A breaker stays closed as long as one small piece holds down the end of a sprung lever. That piece rides on the trip bar. Sizes are from the trip bar's axis.

It sits on a flat face of the bar that lies in the plane of the axis. The bar has two 3.2 mm holes, for 3 mm rivets, 3 mm below the axis and 5 mm either side of centre.

The lever is 2.5 mm thick. With the breaker on, its end presses upward with an estimated 43 N at 14 mm above the axis, and comes to within 0.7 mm of the mounting plane. The bar can turn 7°, which carries the piece away from the lever. Release should come at about half of that. A return spring, 6 mm across, pushes on the bar 12 mm below the axis, on the same side as this piece.

The latch must not rust or stick in an outdoor panel, even after years without a trip. We make 60,000 breakers a year.

The lever pushes in the plane of the mounting face, so a flat plate can hold it. It is blanked, 22 mm wide and 32 mm high, with an 8 mm square window. The lever's end enters the window and presses up under its top edge, 14 mm above the axis. A plain punched edge is smooth for only about a third of its thickness, then torn and sloping, and the lever could slip or drag on it. So this edge must be shaved square through the full 1.5 mm, in a second stroke of the die.

Thickness sets the grip. A 1.5 mm plate overlaps the lever by 1.5 − 0.7 = 0.8 mm. To clear that, the bar turns atan(0.8 / 14) = 3.3°, about half of its 7°.

The contact is small: 43 / (2.5 × 0.8) = 22 MPa, and it slides at each trip. Hard-rolled stainless spring steel resists wear there. It also needs no plating, which could rub off and change the friction.

The window leaves 2.75 mm on each side of the lever, so only its top edge touches. Two 3.1 mm holes take the rivets. The plate ends 8 mm below the axis, 1 mm above the return spring.

The part in build123d (millimetres):

```python
"""Catch, drawn flat: y points up from the trip bar's axis, and z = 0 is the mounting face."""

from build123d import *

T = 1.5  # thickness of the plate
TRIP_RIVET = 3
TRIP_RIVET_PITCH = 10
PLATE_W = 22
SILL = 14
WINDOW = 8
CATCH_RIVETS, ARMATURE_RIVETS, HEATER_RIVETS = ([(s * TRIP_RIVET_PITCH / 2, z) for s in (-1, 1)] for z in (-TRIP_RIVET, TRIP_RIVET, 0))

with BuildPart() as catch:
    with BuildSketch():
        with Locations((0, -WINDOW)):
            RectangleRounded(PLATE_W, WINDOW + SILL + 10, 1.5, align=(Align.CENTER, Align.MIN))
        with Locations((0, SILL)):
            RectangleRounded(WINDOW, WINDOW, 1, align=(Align.CENTER, Align.MAX), mode=Mode.SUBTRACT)
        with Locations(*CATCH_RIVETS):
            Circle(TRIP_RIVET / 2 + 0.05, mode=Mode.SUBTRACT)
    extrude(amount=-T)

result = catch.part
```
